This frame holds a centrifuge's keypad, display and circuit board in its front panel. The datum is the middle of the panel's cut-out on its front face: x right, y up, z outward, in mm.
- Panel: 1.5 thick, cut-out 301 x 89. Behind it, M3 studs 8 long at (±157, ±30), with collars 4.5 across and 1 high.
- Key foil: 291 x 80 x 0.3, its back at z = 0.
- Board: 290 x 78, front at z = -12.5, with 3.2 holes at x = -95.5, -29.5, 36.5 and 110, y = ±33.
- Display: 214 x 26 at (-29, 4.5), front at z = -3; its 195 x 12 glass rises to z = 0.
- Key switches: six from (-112, -23) at 33 pitch; three at x = 125.5, y = -23, 1 and 25.
- Encoder bush: 7 across, at (93, 4.5).

It sees finger pressure and wet wiping. 150 a year.

A mould for a frame over 300 mm long does not pay at 150 a year, so it is sintered from PA12. Posts, pockets and holes then cost nothing extra.

A flange of 328 x 100 x 3 mm lies behind the panel and overlaps the cut-out by 13.5 and 5.5 mm. The front part, 298 x 86, fills the cut-out with 1.5 mm all round. Its rim stands 0.8 mm above the foil's bed, so the foil's edge lies 0.5 mm below it and is hard to pick at.

Eight posts, 8 mm high, carry the board. Their 2.3 mm holes take thread-forming screws, so no inserts are needed.

A pocket 1.8 mm deep leaves 0.3 mm in front of the display. The switches work through 10 mm holes and the encoder's bush through an 8 mm one. Counterbores of 5.4 mm swallow the studs' collars, so the flange lies flat on the panel.

The part in CadQuery (millimetres):

```python
"""Bezel."""

import cadquery as cq

PANEL_T = 1.5
BEZEL, BEZEL_RIM, BEZEL_FLANGE, BEZEL_BACK = (298, 86), 0.8, (328, 100), -4.5
FOIL = (291, 80)
WINDOW_AT = (-29, 4.5)
WINDOW = (195, 12)
DISPLAY = (214, 26)
KEYS = [(-112 + 33 * k, -23, 21, 12.5) for k in range(6)] + [(125.5, -23 + 24 * k, 25, 14) for k in range(3)]  # x, y, width, height
KNOB_AT = (93, 4.5)
PANEL_BOARD_Z = -12.5
PANEL_BOARD_SCREWS = [(x, y) for y in (-33, 33) for x in (-95.5, -29.5, 36.5, 110)]
BEZEL_STUDS = [(x, y) for y in (-30, 30) for x in (-157, 157)]


def level(z):
    return cq.Workplane("XY", origin=(0, 0, z))


flange = level(BEZEL_BACK).rect(*BEZEL_FLANGE).extrude(-BEZEL_BACK - PANEL_T).edges("|Z").fillet(4)
front = level(-PANEL_T).rect(*BEZEL).extrude(PANEL_T + BEZEL_RIM).edges("|Z").fillet(3.5)
foil = level(BEZEL_RIM).rect(FOIL[0] + 0.8, FOIL[1] + 0.8).extrude(-BEZEL_RIM).edges("|Z").fillet(2.4)
posts = level(PANEL_BOARD_Z).pushPoints(PANEL_BOARD_SCREWS).circle(3.75).extrude(BEZEL_BACK - PANEL_BOARD_Z)

bezel = flange.union(front).cut(foil).union(posts)
bezel = bezel.cut(level(PANEL_BOARD_Z).pushPoints(PANEL_BOARD_SCREWS).circle(2.3 / 2).extrude(10))
bezel = bezel.cut(level(BEZEL_BACK).center(*WINDOW_AT).rect(DISPLAY[0] + 1, DISPLAY[1] + 1).extrude(1.8))
bezel = bezel.cut(level(0).center(*WINDOW_AT).rect(WINDOW[0] + 0.6, WINDOW[1] + 0.6).extrude(BEZEL_BACK))
bezel = bezel.cut(level(0).pushPoints([key[:2] for key in KEYS]).circle(10 / 2).extrude(BEZEL_BACK))
bezel = bezel.cut(level(0).pushPoints([KNOB_AT]).circle(8 / 2).extrude(BEZEL_BACK))
bezel = bezel.cut(level(0).pushPoints(BEZEL_STUDS).circle(3.6 / 2).extrude(BEZEL_BACK))
bezel = bezel.cut(level(-PANEL_T).pushPoints(BEZEL_STUDS).circle(5.4 / 2).extrude(-1.2))

result = bezel
```
